Background: a sauce pump hangs through a hole in a sheet lid. This part holds it there, guides the plunger's rod and ends the stroke both ways.

- Pump neck: M33 x 1.5, threaded from 0.5 to 9 mm above the lid's top; bore 28.6 mm.
- Lid hole 33.8 mm; a 37.5 mm shoulder on the neck bears under the lid. The lid must be clamped tight.
- Rod 12 mm. The piston's top and the knob's lower face are 56 mm apart on it; a stroke of at least 45 mm is needed.
- At rest the piston pushes up with 15 N. At full press the knob lands round the rod, on a ring about 15 mm across, with up to 150 N. With the outlet blocked, the neck pulls down with 227 N.
- Air must reach the space above the piston.
- Undone by hand daily; wet, up to 60 °C; no grease.
- 3,000 a year.

The rod slides in this part without grease, so it is turned and threaded from black acetal rod.

Its top is 3 mm thick, which leaves 53 mm of stroke. Taken as a plate with a central hole, it sees about 1.8 x 150 / 3² = 30 MPa under a full palm, about half of acetal's 65 MPa yield at room temperature and two thirds of the 45 MPa or so that is left at 60 °C. At 2 mm it would see 68 MPa and give way.

The inside is 9.5 mm deep, 0.5 mm more than the neck stands above the lid, so the cap tightens on the lid and not on the neck. At 39 mm outside it covers the lid's hole with 2.6 mm all round, bearing the 227 N at 0.8 MPa, and leaves 3 mm of wall outside the thread, or 2.5 mm under the knurl. A short counterbore at the mouth clears the thread's end.

The rod's hole is 12.3 mm. Its play guides the rod and lets the space above the piston breathe.

The outside has a straight knurl for wet fingers. Clamping the lid against the 227 N takes about 1.7 N·m at a friction of 0.2, or 90 N round the rim. On a smooth rim, at the same friction, thumb and fingers would have to pinch with 90 / (2 x 0.2) = 225 N, about twice what a strong hand gives, and would slip; the knurl's ridges press into the skin and hold. It has 1 mm pitch and is cut 0.5 mm deep from the top edge down to 2 mm above the lid, so the foot keeps its full width on the lid.

The part in FreeCAD (millimetres):

```python
"""Cap."""

import FreeCAD as App
import Part
from FreeCAD import Vector

ROD_D = 12
CAP_D, CAP_H, CAP_EDGE = 39, 12.5, 0.6
CAP_TOP, CAP_HOLE = 3, ROD_D + 0.3  # the play round the rod vents the room above the piston
NECK_D = 33
RUN_OUT, RUN_OUT_PLAY = 1.5, 0.2  # counterbore at the mouth, over the end of the neck's thread
KNURLS, KNURL_H, KNURL_FOOT = 122, 0.5, 2  # straight knurl of 1 mm pitch, for wet fingers; the foot stays plain

cap = Part.makeCylinder(CAP_D / 2, CAP_H)
cap = cap.makeFillet(CAP_EDGE, [e for e in cap.Edges if e.CenterOfMass.z > CAP_H - 0.01])
bore = Part.makeCylinder(CAP_HOLE / 2, CAP_H)
neck = Part.makeCylinder(NECK_D / 2, CAP_H - CAP_TOP)  # M33 x 1.5
run_out = Part.makeCylinder(NECK_D / 2 + RUN_OUT_PLAY, RUN_OUT)
profile = Part.makePolygon([
    Vector(CAP_D / 2 + x, y, KNURL_FOOT)
    for x, y in [(-KNURL_H, 0), (0.1, -0.42), (0.1, 0.42), (-KNURL_H, 0)]
])  # a 70 degree V that reaches 0.1 outside the rim
groove = Part.Face(profile).extrude(Vector(0, 0, CAP_H))
knurl = [
    groove.rotated(Vector(0, 0, 0), Vector(0, 0, 1), (180 + 360 * i) / KNURLS)
    for i in range(KNURLS)
]

result = cap.cut(bore).cut(neck).cut(run_out).cut(knurl)
Part.show(result)
```
